The job is the skirt round the bottom of a white indoor robot, 800 a year. Heights are above the floor; x and y run from the robot's centre.

All covers of the base share one outline: 500 mm square, corner radius 130, sides bulged at 900. The cover above is set back 2.9 mm where it meets the skirt, and reaches down to 106. The visible seam lies at 123 in the middle of front and rear, and steps down to 114 between 94 and 131 mm from the centre line.

The floor plate's underside is at 62 and its edge at ±244. M4 screws go up through it into standoffs at (±187, ±187). Wheel hubs reach x = ±229. Casters swing round (0, ±194), within circles of about 120 mm at a height of 45, and of 100 mm from 56 up to the floor plate. Keep 45 mm of ground clearance. Chairs and door frames will knock it, and it gets wiped with disinfectant; no screw head should stick out below.

The skirt is a ring with an outline that has to match its neighbours, laps and screw seats. Injection-moulded ABS gives all that in one shot, and it takes knocks.

The wall is 3 mm and leans 0.6 degrees for draft. From 105 mm up it thins to about 2.3 mm inside, so that the cover above, set back 2.9 mm, drops in behind it with a gap of 0.6 mm. The top edge follows the stepped seam.

At 56 mm a flange turns inward and stiffens the lower edge. It ends at ±233, 4 mm clear of the wheel hubs, and is cut back to 100 mm circles where the casters swing.

At each corner a lug carries a cup that fills the 6 mm up to the floor plate, so the screw clamps solid plastic. The cup's 3 mm recess hides the 2.2 mm screw head. The bottom edge is rounded at 3 mm outside.

CAD program (build123d, mm):

```python
"""Lower cover."""

import math
from build123d import *

BASE = (250, 130, 900)
WALL = 3
DRAFT = math.tan(math.radians(0.6))  # upright walls lean this much
SKIRT_Z = 56
LOWER_SEAM = (123, 114)
SEAM_STEP, SEAM_R = (94, 131), 40
BAND_IN = 2
BAND_Z = 106
COVER_SCREWS = [(x, y) for x in (-187, 187) for y in (-187, 187)]
FLOOR_Z = 62
CASTER_Y = 194
CASTER_SWEEP = 100
CLEAR = {3: 3.4, 4: 4.5, 5: 5.5, 6: 6.6}
ON = (Align.CENTER, Align.CENTER, Align.MIN)


def plan(outline, inset=0, z=0):
    """A rounded square with bulged sides, set in from its outline."""
    half, corner, side = (size - inset for size in outline)
    back = side - half
    centre = (math.sqrt(2 * (side - corner) ** 2 - back ** 2) - back) / 2
    a = centre * side / (side - corner)
    b = math.sqrt(side ** 2 - a ** 2) - back
    with BuildSketch(Plane.XY.offset(z)) as sketch:
        with BuildLine():
            for turn in range(0, 360, 90):
                start, knee, end = (Vector(p).rotate(Axis.Z, turn) for p in ((b, -a), (b, a), (a, b)))
                RadiusArc(start, knee, -side)
                RadiusArc(knee, end, -corner)
        make_face()
    return sketch.sketch


def drum(outline, *rows, rounds=()):
    """A solid through rows of (height, inset); rounds are (height, radius) of its rounded edges."""
    with BuildPart() as solid:
        loft([plan(outline, inset, z) for z, inset in rows], ruled=True)
        for z, radius in rounds:
            fillet(solid.edges().filter_by(lambda e: abs(e.start_point().Z - z) + abs(e.end_point().Z - z) < 0.01), radius)
    return solid.part


def stepped(levels, steps, radius, rise=0):
    """All that lies below a line which steps from its middle level to its side level."""
    middle, side = (z + rise for z in levels)
    with BuildPart() as solid:
        with BuildSketch(Plane.XZ) as sketch:
            right = [(steps[0], middle), (steps[1], side), (400, side), (400, -100)]
            Polygon(*right[::-1], *[(-x, z) for x, z in right], align=None)
            fillet(sketch.vertices().filter_by(lambda v: abs(v.X) < 300), radius)
        extrude(amount=400, both=True)
    return solid.part


def holes(*sets):
    """A sketch of round holes from sets of (diameter, centres)."""
    with BuildSketch() as sketch:
        for d, centres in sets:
            with Locations(*centres):
                Circle(d / 2)
    return sketch.sketch


FORE_AND_AFT = ((0, -CASTER_Y), (0, CASTER_Y))


def lower_skin(inset, bottom, rounds=()):
    top = LOWER_SEAM[0] + 10
    return drum(BASE, (bottom, inset + DRAFT * (LOWER_SEAM[0] - bottom)), (top, inset - DRAFT * 10), rounds=rounds)


def base_opening(inset):
    """The opening in a cover's bottom flange, which leaves a lug at each screw."""
    with BuildSketch() as sketch:
        add(plan(BASE, inset))
        with Locations(*[Location((x, y), math.degrees(math.atan2(y, x))) * Location((15, 0)) for x, y in COVER_SCREWS]):
            SlotCenterToCenter(30, 24, mode=Mode.SUBTRACT)
    return sketch.sketch


LOWER_OPENING = 17


def lower_opening():
    """The flange is also cut back where the casters' wheels swing."""
    with BuildSketch() as sketch:
        add(base_opening(LOWER_OPENING))
        add(holes((CASTER_SWEEP, FORE_AND_AFT)))
    return sketch.sketch


with BuildPart() as cover:
    add(lower_skin(0, SKIRT_Z, rounds=[(SKIRT_Z, 3)]))
    add(lower_skin(WALL, SKIRT_Z + WALL, rounds=[(SKIRT_Z + WALL, 1)]), mode=Mode.SUBTRACT)
    add(lower_skin(BAND_IN + 0.3, BAND_Z - 1), mode=Mode.SUBTRACT)  # rebate for the middle band
    add(stepped(LOWER_SEAM, SEAM_STEP, SEAM_R), mode=Mode.INTERSECT)
    extrude(lower_opening(), FLOOR_Z, mode=Mode.SUBTRACT)
    with Locations(*[(x, y, SKIRT_Z) for x, y in COVER_SCREWS]):  # cups that hide the screw heads
        Cone(8.3, 8, FLOOR_Z - SKIRT_Z, align=ON)
        Cone(5.1, 5, WALL, align=ON, mode=Mode.SUBTRACT)
        Cylinder(CLEAR[4] / 2, 10, align=ON, mode=Mode.SUBTRACT)

result = cover.part
```
